Folding pliers need a piece in each handle that stops the handle on the tang of its jaw, so that both act as one lever. 400,000 a year; rain and salt.

- Datum: tang pivot, a 4.9 mm pin. x points to the jaws, y to the handle's back, z from the mid-plane.
- Tang: 7.6 mm thick, eye radius 5.9. A shoulder at x 4, y -8.3 to -3, faces the handle.
- Side plates: inner faces at z ±6.8, with 1.7 mm of washers inside each.
- Their back flanges reach in to z ±4.1. The underside is at y 10.2 for x -16.5, and rises 3.7° away from the jaws.
- Tabs of the plates, top at y -6.4, lie at x -20.2 to -12.8.
- Load: 20 N m, which turns the handle's back toward the tang.
- It also holds the tail of a leaf spring, 0.8 mm thick and 10 mm wide, 13.2 to 18.4 mm behind the pivot. The leaf lies 4.95 mm below the pivot, tilted 12°, and its tip is pushed down with about 60 N.

The load enters at the flanges, outside the tang, and must end on the tang's shoulder. A U round the tang joins the two. I stamp and bend it from 1.2 mm stainless 420 and harden it.

Inside it is 7.8 mm wide, 0.1 mm clear of the tang on each side. Outside it is 10.2 mm, which leaves the room for the washers.

Each cheek reaches back to a pad 5 mm long under the flange, 16.5 mm from the pivot: 20 N m / 16.5 mm / 2 = about 610 N a pad. The end of the web meets the shoulder 7.2 mm below the pivot with 2.8 kN. Web and bends bear on about 9.6 mm², so roughly 290 MPa.

A foot on each cheek stands 0.05 mm above the plate's tab, so the stop can't tip the other way. Notches in the cheeks hold the leaf: a roof and a lip at its tail, and a hook below it nearer the pivot. A tongue of the web, 4.2 mm wide, runs on under the leaf and guards it.

The model, in CadQuery:

```python
"""Tang stop."""

import math

import cadquery as cq


def on(place, x, y):
    return (place * cq.Location((x, y, 0))).toTuple()[0][:2]


def placed(place, corners):
    return [(*on(place, x, y), *r) for x, y, *r in corners]


SHOULDER_X = 4  # of the tang, ahead of its pivot
SPAN, BACK_Y, BACK_SLOPE = 92, 10.3, 3.7
INSIDE = 6.8  # half the room between the plates
SHEET = 1.2
BEND_R = 1.8
BEND = BEND_R + SHEET
BACK = cq.Location((SPAN, BACK_Y, 0), (0, 0, 1), -BACK_SLOPE)
TAB_TO = 79.2
TAB_Y = -7.6
BORE = 5
ON_LEAF = cq.Location((0, 0, 0), (0, 0, 1), -12)
LEAF_T, LEAF_Y, LEAF_ROOT, LEAF_TAIL = 0.8, -4.95, -13.2, -18.4  # of the unloaded leaf, its tail against the lip
LEAF_SEAT = [(LEAF_TAIL, LEAF_Y - 0.5, 0.3), (LEAF_TAIL, LEAF_Y, 0.1), (LEAF_TAIL + 1.5, LEAF_Y, 0.5), (LEAF_TAIL + 2.2, LEAF_Y + 0.7, 0.5),
             (LEAF_ROOT + 0.7, LEAF_Y + 0.7, 0.6), (LEAF_ROOT + 0.7, LEAF_Y - LEAF_T, 0.4), (LEAF_ROOT - 1.8, LEAF_Y - LEAF_T, 0.6)]  # lip, roof and hook
WASHER_T = 1
WAVE_GAP = 0.7  # a wave washer stands 1.1 high when free, and has 0.2 to go until it is flat
YOKE_IN = INSIDE - WASHER_T - WAVE_GAP - SHEET  # it slips over the tang with 0.1 a side, and the washers lie outside it
YOKE_Y, YOKE_FROM, YOKE_TO = -7.9, -5.5, SHOULDER_X
TONGUE_END = TAB_TO + 0.4 - SPAN
UNDER_FLANGE = cq.Location((-SPAN, 0, 0)) * BACK * cq.Location((0, -SHEET - 0.02, 0))
CHEEK_END, CHEEK_PAD, CHEEK_DROP, CHEEK_FOOT = -19, 5, 0.7, TAB_Y + SHEET + 0.05  # the foot stands on the plate's tab
CHEEK = [(YOKE_TO, YOKE_Y + BEND), (6.5, -1, 3), (6, 3, 3),
         *placed(UNDER_FLANGE, [(2.7, -CHEEK_DROP, 0.6), (CHEEK_END + CHEEK_PAD + 1.5, -CHEEK_DROP, 1), (CHEEK_END + CHEEK_PAD, 0, 1), (CHEEK_END, 0, 0.6)]),
         (-20.3, -0.5, 1), (*on(ON_LEAF, LEAF_TAIL - 0.9, LEAF_Y - 0.5), 0.3), *placed(ON_LEAF, LEAF_SEAT), (-16.5, CHEEK_FOOT, 0.6), (-13.4, CHEEK_FOOT, 0.6),
         (-10, -2.8, 1), (-7, YOKE_Y + BEND, 1), (YOKE_FROM, YOKE_Y + BEND)]


def outline(workplane, corners):
    """A closed line through the corners, rounded where they have a radius; the first is sharp."""
    points = [cq.Vector(c[0], c[1], 0) for c in corners]
    line = workplane.moveTo(points[0].x, points[0].y)
    for i in range(1, len(corners)):
        p = points[i]
        if len(corners[i]) < 3:
            line = line.lineTo(p.x, p.y)
            continue
        r = corners[i][2]
        back = (points[i - 1] - p).normalized()
        ahead = (points[(i + 1) % len(points)] - p).normalized()
        half = back.getAngle(ahead) / 2
        start = p + back * (r / math.tan(half))
        middle = p + (back + ahead).normalized() * (r / math.sin(half) - r)
        end = p + ahead * (r / math.tan(half))
        line = line.lineTo(start.x, start.y).threePointArc((middle.x, middle.y), (end.x, end.y))
    return line.close()


cheek = outline(cq.Workplane("XY", origin=(0, 0, YOKE_IN)), CHEEK).extrude(SHEET)
window = (  # each side plate has an opening here too
    cq.Workplane("XY", origin=(-11.2, 3.3, YOKE_IN))
    .box(9, 2.8, SHEET, centered=(True, True, False))
    .edges("|Z")
    .fillet(1)
)

# The yoke's back, bent down from the cheek
top = YOKE_IN + SHEET
yoke = outline(
    cq.Workplane("YZ", origin=(YOKE_FROM, 0, 0)),
    [(YOKE_Y + BEND + 0.1, top), (YOKE_Y, top, BEND), (YOKE_Y, 0),
     (YOKE_Y + SHEET, 0), (YOKE_Y + SHEET, YOKE_IN, BEND_R), (YOKE_Y + BEND + 0.1, YOKE_IN)],
).extrude(YOKE_TO - YOKE_FROM)

# the tongue guards the leaf, up to the plates' tabs
tongue = cq.Workplane("XY", origin=(TONGUE_END, YOKE_Y, 0)).box(
    YOKE_FROM - TONGUE_END, SHEET, YOKE_IN - BEND_R, centered=False
)

stop = (
    cheek.cut(window)
    .union(yoke)
    .union(tongue)
    .mirror("XY", union=True)
    .faces(">Z")
    .workplane(origin=(0, 0, 0))
    .hole(BORE)
)

result = stop
```
